Background: the back of a delivery robot's cat-shaped head. It carries a touch screen, two ear lamps and the emergency stop. 200 a year.

Datum: the neck's axis, at the height of the screen's centre; mm.

- Neck: an upright tube, 64 across, ending at +9. Two M6 threads in its back at −65 and −1.
- Front: a flat open rim 59 ahead of the axis, about 270 wide with ears to +140, for a cat-face panel.
- Screen: 200 x 130 x 8 behind the rim, with M3 threads in its back at 180 x 104.
- Stop button: 22 panel hole facing the rear at +57.
- Ear boards: 111 to each side at +86, 22 behind the rim, each on one 2.9 tapping screw.
- A 50 N push at the ears must not loosen it.
- The screen must come out without removing the head.

Ears that fade into a round back curve in every direction, so the shell is moulded in white ABS with a 3.5 mm wall. The mould opens toward the open front; one slide from below cores the neck's hole.

A fairing at the nape lies against the back of the tube and takes both M6 screws. A 50 N push at the ears from the front pulls the upper one with 50 × 205 / 64 = 160 N. Plastic would creep under a tight M6, so the holes are 10 mm, for metal sleeves. Spot faces 0.5 mm deep leave exactly 3 mm of wall there, the length of a short sleeve.

The screen's four screws sit at the bottom of deep wells that open to the rear, so a long driver frees it with the head in place. A flat pad carries the stop button, and two drafted posts hold the ear boards. Small coves ease the inside corners.

The part in CadQuery (millimetres):

```python
"""Head shell, in the robot's coordinates: the brief's datum lies at (0, -138, 1171), z is up and the front faces -Y."""

import cadquery as cq
from math import atan2, cos, hypot, radians, sin, tan

SIDES = (1, -1)
DOWN, FRONT, BACK = (0, 0, -1), (0, -1, 0), (0, 1, 0)
CLEAR = {3: 3.4, 4: 4.5, 5: 5.5, 6: 6.6, 8: 9}
TAPPING_PILOT = 2.3  # for 2.9 mm tapping screws
LIMITER_D = 10
PANEL_HOLE = 22.3  # IEC 60947-5-1, 22 mm
SKIN = 3
DRAFT = 1
NECK_Y, NECK_D = -138, 64
NECK_SCREWS_Z = (1106, 1170)
NECK_PLAY = 0.4
HEAD_Y, HEAD_Z = -200, 1171
EARED = [(0, 1081), (50, 1082), (90, 1085), (113, 1092), (126, 1106), (132, 1126), (134, 1160), (135, 1200), (134.5, 1226), (133, 1238),
         (135, 1247), (136.5, 1262), (136, 1284), (133, 1302), (127, 1311), (116, 1303), (102, 1291), (86, 1283), (60, 1280), (0, 1279)]
EARLESS = EARED[:8] + [(133.5, 1221), (132, 1231), (130.5, 1239), (128.5, 1248), (124, 1258), (119, 1264), (113, 1268), (105, 1272), (95, 1275), (82, 1277), (58, 1279), (0, 1279)]
SKULL = [(0, 1, 1), (12, 0.93, 0.995), (24, 0.76, 0.983), (37, 0.45, 0.957), (50, 0.1, 0.91), (62, 0, 0.825), (72, 0, 0.72), (80, 0, 0.6), (86, 0, 0.48)]  # depth, ear, size
HEAD_WALL, NAPE_Z, NAPE_DRAFT, SPOT_FACE = 3.5, (1094, 1185), 2, 0.5
SKULL_EDGE, HEAD_COVE, WELL_COVE = 8, HEAD_WALL / 2, 1  # the rounds at the back of the head
NAPE_Y, NAPE_PLAY, SPOT_FACE_D = NECK_Y + NECK_D / 2 + HEAD_WALL, 0.2, 14.5  # the nape lies against the back of the neck
TABLET_SIZE, TABLET_SCREWS, HEAD_WELL_R, HEAD_WELL_FLOOR = (200, 130, 8), (180, 104), 3.8, 3
EAR_AT = (111, 1257)
EAR_DEEP = 22
EAR_PILOT_L = 19
STOP_Y, STOP_Z, STOP_PAD_R = -109, 1228, 23  # the emergency stop stands free on the back of the head


def at(point, way, across=None):
    """A place whose z axis points along way."""
    return cq.Location(cq.Plane(point, across, way))


def corners(w, h, centre=(0, 0)):
    return [(centre[0] + a * w / 2, centre[1] + b * h / 2) for a in SIDES for b in SIDES]


def both_sides(half):
    """A closed outline from its right half, which starts and ends on the middle."""
    return [*half, *((-x, y) for x, y in half[-2:0:-1])]


def inset(points, by):
    """A closed anticlockwise outline, moved inward."""
    out = []
    for a, b, c in zip([points[-1], *points], points, [*points[1:], points[0]]):
        u, v = (cq.Vector(b) - cq.Vector(a)).normalized(), (cq.Vector(c) - cq.Vector(b)).normalized()
        step = (u + v) * (by / (1 + u.dot(v)))
        out.append((b[0] - step.y, b[1] + step.x))
    return out


def drill(spots, d, depth, y):
    """Pins for holes along Y, reaching depth to both sides of y."""
    return cq.Workplane("XZ", origin=(0, y + depth, 0)).pushPoints(spots).circle(d / 2).extrude(2 * depth)


TABLET_SPOTS = corners(*TABLET_SCREWS, (0, HEAD_Z))


def drafted(r, length, place, angle=DRAFT):
    """A pin of radius r on a place, which grows along it by the draft."""
    return cq.Workplane(obj=cq.Solid.makeCone(r, r + length * tan(radians(angle)), length).moved(place))


def cove(body, parts, r):
    """Round the edges along which the parts of a body meet."""
    old = cq.Compound.makeCompound([edge for part in parts for edge in part.edges().vals()])

    def is_new(edge):
        return old.distance(cq.Vertex.makeVertex(*edge.positionAt(0.5).toTuple())) > 1e-3

    return body.edges().filter(is_new).fillet(r)


def head_outline(points, y):
    """A smooth closed curve through the points of a head outline."""
    rim = both_sides(EARED)
    steps = [hypot(b[0] - a[0], b[1] - a[1]) for a, b in zip(rim, [*rim[1:], rim[0]])]
    parameters = [sum(steps[:k]) for k in range(len(steps) + 1)]
    return cq.Workplane("XZ", origin=(0, y, 0)).spline(points, periodic=True, parameters=parameters, makeWire=True).val()


def skull(wall):
    """The head behind its face, less a wall: the ears fade into a round back."""
    outlines = []
    for k, (depth, ear, size) in enumerate(SKULL):
        before, after = SKULL[max(k - 1, 0)], SKULL[min(k + 1, len(SKULL) - 1)]
        lean = atan2((before[2] - after[2]) * EARED[7][0], after[0] - before[0])
        half = [(size * (u + ear * (x - u)), HEAD_Z + size * (v + ear * (z - v) - HEAD_Z)) for (x, z), (u, v) in zip(EARED, EARLESS)]
        depth -= wall * sin(lean) * (k > 0)
        outlines.append(head_outline(inset(both_sides(half), wall * cos(lean)), HEAD_Y + SKIN + depth))
    body = cq.Workplane(obj=cq.Solid.makeLoft(outlines))
    return body.faces(">Y").edges().fillet(SKULL_EDGE - wall)


def nape(wall):
    """The fairing round the neck at the back of the head, less a wall."""
    r, lean = NECK_D / 2 + NAPE_PLAY + HEAD_WALL - wall, radians(NAPE_DRAFT)
    flank = (r * cos(lean), NECK_Y - NAPE_PLAY + r * sin(lean))
    toe = (flank[0] + 35 * tan(lean), flank[1] - 35)
    body = (
        cq.Workplane("XY", origin=(0, 0, NAPE_Z[0] - 5))
        .moveTo(*flank)
        .lineTo(*toe)
        .lineTo(-toe[0], toe[1])
        .lineTo(-flank[0], flank[1])
        .threePointArc((0, NAPE_Y - wall), flank)
        .close()
        .extrude(NAPE_Z[1] - NAPE_Z[0] + 35)
    )
    for z, way in ((NAPE_Z[0], (0, tan(lean), -1)), (NAPE_Z[1], (0, 1, 1))):
        plane = cq.Plane((0, NAPE_Y, z), (1, 0, 0), way)
        body = body.cut(cq.Workplane(plane).workplane(offset=-wall).rect(400, 400).extrude(200))
    if wall:
        body = body.edges(cq.selectors.NearestToPointSelector((0, NAPE_Y, NAPE_Z[1]))).fillet(HEAD_COVE)
    return body


def stop_pad(wall):
    """The flat seat of the stop button, less a wall."""
    pad = drafted(STOP_PAD_R - wall, 35, at((0, STOP_Y - wall, STOP_Z), FRONT), NAPE_DRAFT)
    if wall:
        pad = pad.edges(">Y").fillet(HEAD_COVE)
    return pad


def head_outside():
    floor = HEAD_Y + SKIN + TABLET_SIZE[2] + HEAD_WELL_FLOOR
    body = skull(0)
    for fairing in (nape(0), stop_pad(0)):
        body = cove(body.union(fairing), (body, fairing), HEAD_COVE)
    body = body.cut(drill([(0, STOP_Z)], PANEL_HOLE, 2 * HEAD_WALL, STOP_Y))
    for x, z in TABLET_SPOTS:  # wells for the display's screws
        body = body.cut(drafted(HEAD_WELL_R, 90, at((x, floor, z), BACK)))
    neck_spots = [(0, z) for z in NECK_SCREWS_Z]
    return (
        body.cut(drill(TABLET_SPOTS, CLEAR[3], 2 * HEAD_WELL_FLOOR, floor))
        .cut(drill(neck_spots, LIMITER_D, 2 * HEAD_WALL, NAPE_Y))
        .cut(drill(neck_spots, SPOT_FACE_D, SPOT_FACE, NAPE_Y))
    )


def head_room():
    front = HEAD_Y + SKIN
    room = skull(HEAD_WALL).union(nape(HEAD_WALL)).union(stop_pad(HEAD_WALL))
    for x, z in TABLET_SPOTS:
        well = drafted(HEAD_WELL_R + 2, 90, at((x, front + TABLET_SIZE[2], z), BACK))
        room = cove(room.cut(well), (room, well), WELL_COVE)
    for side in SIDES:  # posts for the ear boards
        place = at((side * EAR_AT[0], front + EAR_DEEP, EAR_AT[1]), BACK)
        room = room.cut(drafted(3, 50, place))
        room = room.union(drafted(TAPPING_PILOT / 2, EAR_PILOT_L, place, -0.5))
    return room


def neck_hole():
    return drafted(NECK_D / 2 + NECK_PLAY, 80, at((0, NECK_Y, NAPE_Z[0] + 2 * HEAD_WALL), DOWN, FRONT))


result = head_outside().cut(head_room()).cut(neck_hole())
```
